Each drone motor cools itself with a radial fan on its turning bell. The fan's lid exists; design the bladed part under it.

Heights run from the motor's foot plane. The lid is glass-filled nylon, with its flat underside at 64 mm. A rim hangs from its edge to 58 mm, with an inner radius of 81 mm and an outer one of 83 mm. The bell inside has a radius of 58.6 mm at most, and its air windows open outward between 54 and 64 mm. Fresh air enters lower down, at the base, whose rim is 71 mm in radius and 13 mm high. Used air must not return there directly. Your part must also cover the bell's outside down to 19 mm, where the motor leads' guide passes 2 mm below.

It turns at 2,500 rpm, clockwise on half the motors and anticlockwise on the others. One part should serve both: 16,000 a year, outdoors.

A flat ring, 2 mm thick, separates used air from fresh. It lies at 45 to 47 mm, below the bell's windows, and reaches from radius 59 to 83 mm. That leaves a small gap round the bell.

On it stand 24 vanes, 22.5 mm long and 1.7 mm thick at the root, up to the lid at 64 mm. Their outer ends just fit inside the lid's rim, which centres the part. With PA6-GF30 on both sides, the vane tops can be welded to the lid. The skirt below the ring thins to 1.4 mm and ends at 19 mm.

Vanes point one way from the ring and the skirt the other, so the mould parts at the ring and needs no slides.

Spin is no burden: at 21.7 m/s the rim sees 1,360 × 21.7² = 0.6 MPa.

The vanes lean 35° from radial. On half the motors they lean into the rotation, so cooling has to be measured in both senses.

CAD program (build123d, mm):

```python
"""Fan shroud. Skirt, flange and vanes of the radial fan that draws air through the windings."""

import math
from build123d import *

def rect(x0, x1, y0, y1, r=0):
    return [(x0, y0, r), (x1, y0, r), (x1, y1, r), (x0, y1, r)]


STATOR_Z = 19
MAGNET_D = 112
SKIRT_R = 72
COVER_R = 83
FLANGE_Z = 45
SPOKE_Z = 64
VANES = 24


def outline(corners, z=0):
    """A closed wire through the corners, rounded where they have a radius."""
    points, runs = [Vector(c[0], c[1], z) for c in corners], []
    for k, (corner, p) in enumerate(zip(corners, points)):
        a, b = (points[k - 1] - p).normalized(), (points[(k + 1) % len(points)] - p).normalized()
        r, half = corner[2] if len(corner) > 2 else 0, math.radians(a.get_angle(b)) / 2
        runs.append((p + a * (r / math.tan(half)), p + (a + b).normalized() * (r / math.sin(half) - r), p + b * (r / math.tan(half))) if r else (p,))
    edges = []
    for run, following in zip(runs, runs[1:] + runs[:1]):
        edges += [Edge.make_three_point_arc(*run)] if len(run) > 1 else []
        edges.append(Edge.make_line(run[-1], following[0]))
    return Wire(edges)


def inset(corners, by, tighter=0):
    """The outline with its sides moved in, all alike or each by its own amount; outer radii shrink by tighter."""
    n = len(corners)
    by = by if isinstance(by, list) else [by] * n
    hand = math.copysign(1, sum(corners[k - 1][0] * c[1] - c[0] * corners[k - 1][1] for k, c in enumerate(corners)))
    inward = [Vector(0, 0, hand).cross(Vector(corners[(k + 1) % n][:2]) - Vector(c[:2])).normalized() for k, c in enumerate(corners)]
    moved = []
    for k, c in enumerate(corners):
        a, b = inward[k - 1], inward[k]
        turn = a.cross(b).Z
        r = max(c[2] - tighter * math.copysign(1, turn * hand), 0.3) if len(c) > 2 and c[2] else 0
        moved.append((c[0] + (by[k - 1] * b.Y - by[k] * a.Y) / turn, c[1] + (by[k] * a.X - by[k - 1] * b.X) / turn, r))
    return moved


def drafted(corners, z0, z1, draft=1.5):
    """The outline at z0, narrowing toward z1."""
    lean = abs(z1 - z0) * math.tan(math.radians(draft))
    return Solid.make_loft([outline(corners, z0), outline(inset(corners, lean, lean), z1)], ruled=True)


def spun(profile):
    """A profile of (radius, z) revolved about z."""
    return Solid.revolve(Plane.XZ * Face(outline(profile)), 360, Axis.Z)


r, top = MAGNET_D / 2 + 3, FLANGE_Z + 2
with BuildPart() as shroud:
    add(spun([(r, FLANGE_Z), (SKIRT_R - 2.3, FLANGE_Z), (SKIRT_R - 1.9, FLANGE_Z - 0.4), (SKIRT_R - 1.6, STATOR_Z), (SKIRT_R - 0.2, STATOR_Z),
              (SKIRT_R + 0.1, FLANGE_Z - 0.4), (SKIRT_R + 0.5, FLANGE_Z), (COVER_R, FLANGE_Z), (COVER_R - 0.1, top), (r + 0.1, top)]))
    with PolarLocations(71, VANES):
        add(Rot(0, 0, 35) * drafted(rect(-11, 11.5, -0.85, 0.85), top - 0.5, SPOKE_Z, 0.6))

result = shroud.part
```
